- Holds one foot of a robot's shipping bracket clear of the cover beside it.
- Below: a machined aluminium boss, 26 mm across, with an M10 thread. At one of the two places the metal ends 12 mm from the screw's axis on one side.
- Above: the bracket's steel foot, 6 mm thick, with a 12 mm hole.
- Through it: an M10 x 40 screw of class 12.9, which may clamp with up to 50 kN.
- The cover's screw heads stand 9.5 mm above the boss face, and a corner of one foot reaches over one of them.
- The cover's edge is 20 mm from the screw's axis.
- It travels with the robot and stays in the welding shop, in view.
- 6,000 a year, two per robot.

A plain ring is enough, since the screw does the locating. At 18 mm high it carries the foot 8.5 mm above the cover's screw heads and leaves the M10 x 40 screw 40 - 6 - 18 = 16 mm of thread in the boss.

The outside is 25 mm, so the ring stands on the 26 mm boss, overhangs by 0.5 mm where the metal ends early, and clears the cover by 7.5 mm. An 11 mm bore passes the screw. Its play lets the ring sit 0.5 mm off centre, which makes the overhang 1 mm at most and the gap to the cover 7 mm at least. Round the foot's 12 mm hole the chamfered end bears on π/4 x (24.4² - 12²) = 354 mm², and 50 kN over it makes 141 MPa, about half the yield of 6061-T6.

It is turned from bar, with both ends square and their edges chamfered, then painted.

CAD program (build123d, mm):

```python
"""Bracket spacer."""

import math
from collections import namedtuple
from build123d import *

CLEARANCE = {3: 3.4, 4: 4.5, 5: 5.5, 6: 6.6, 8: 9, 10: 11, 16: 18}
UP, DOWN, NEAR, FAR, FRONT, REAR = (Vector(v) for v in ((0, 0, 1), (0, 0, -1), (0, -1, 0), (0, 1, 0), (-1, 0, 0), (1, 0, 0)))
SPACER_H = 18


def facing(at, way, x=None):
    """The plane at a point that looks along way."""
    way = Vector(way)
    x = Vector(x) if x is not None else FAR if abs(way.X) > 0.9 else REAR
    return Plane(at, x_dir=x - way * x.dot(way), z_dir=way)


def outline(plane, corners, inset=0.0):
    """A face from corners (u, v, radius) that run anticlockwise, drawn in by inset."""
    points, runs = [Vector(c[0], c[1]) for c in corners], []
    for k, corner in enumerate(corners):
        come, go = (points[k] - points[k - 1]).normalized(), (points[(k + 1) % len(points)] - points[k]).normalized()
        turn = math.atan2(come.cross(go).Z, come.dot(go))
        inward = UP.cross(come + go).normalized()
        tip = points[k] + inward * (inset / math.cos(turn / 2))
        r = max(corner[2] - math.copysign(1, turn) * inset, 0.5) if len(corner) > 2 and corner[2] else 0
        leg = r * abs(math.tan(turn / 2))
        runs.append((tip - come * leg, tip + inward * math.copysign(r / math.cos(turn / 2) - r, turn), tip + go * leg))
    edges = []
    for k, (start, middle, end) in enumerate(runs):
        if (start - runs[k - 1][2]).length > 1e-6:
            edges.append(Edge.make_line(runs[k - 1][2], start))
        if (end - start).length > 1e-6:
            edges.append(Edge.make_three_point_arc(start, middle, end))
    return plane * Face(Wire(edges))


def spin(at, way, corners, mode=Mode.ADD):
    """Revolves corners (radius, height, fillet) about the line through at."""
    plane = facing(at, way)
    revolve(outline(Plane(at, plane.x_dir, -plane.y_dir), corners), Axis(at, way), mode=mode)


Turned = namedtuple("Turned", "outside inside", defaults=([],))


def stepped(steps, sign):
    """Corners (radius, z) of an outside (sign 1) or a bore (-1), each free edge chamfered."""
    corners, z = [], 0
    for k, (d, length, *ramp) in enumerate(steps):
        drops = [sign * (d - steps[j][0]) / 2 if 0 <= j < len(steps) else 1 for j in (k - 1, k + 1)]
        edges = [(0.3 if drop > 0.8 else max(drop, 0),) * 2 for drop in drops]
        for rise in ramp:
            edges[rise > 0] = abs(rise), abs(rise) / math.tan(math.radians(30))
        (low, up), (high, down) = edges
        corners += [(d / 2 - sign * low, z), (d / 2, z + up), (d / 2, z + length - down), (d / 2 - sign * high, z + length)]
        z += length
    return [p for p, before in zip(corners, [(0, -1), *corners]) if math.dist(p, before) > 1e-6]


def turn(shape):
    outside = stepped(shape.outside, 1)
    inside = stepped(shape.inside, -1) if shape.inside else [(0, 0), (0, outside[-1][1])]
    spin((0, 0, 0), UP, outside + inside[::-1])


BRACKET_SPACER = Turned([(25, SPACER_H)], [(CLEARANCE[10], SPACER_H)])

with BuildPart() as spacer:
    turn(BRACKET_SPACER)

result = spacer.part
```
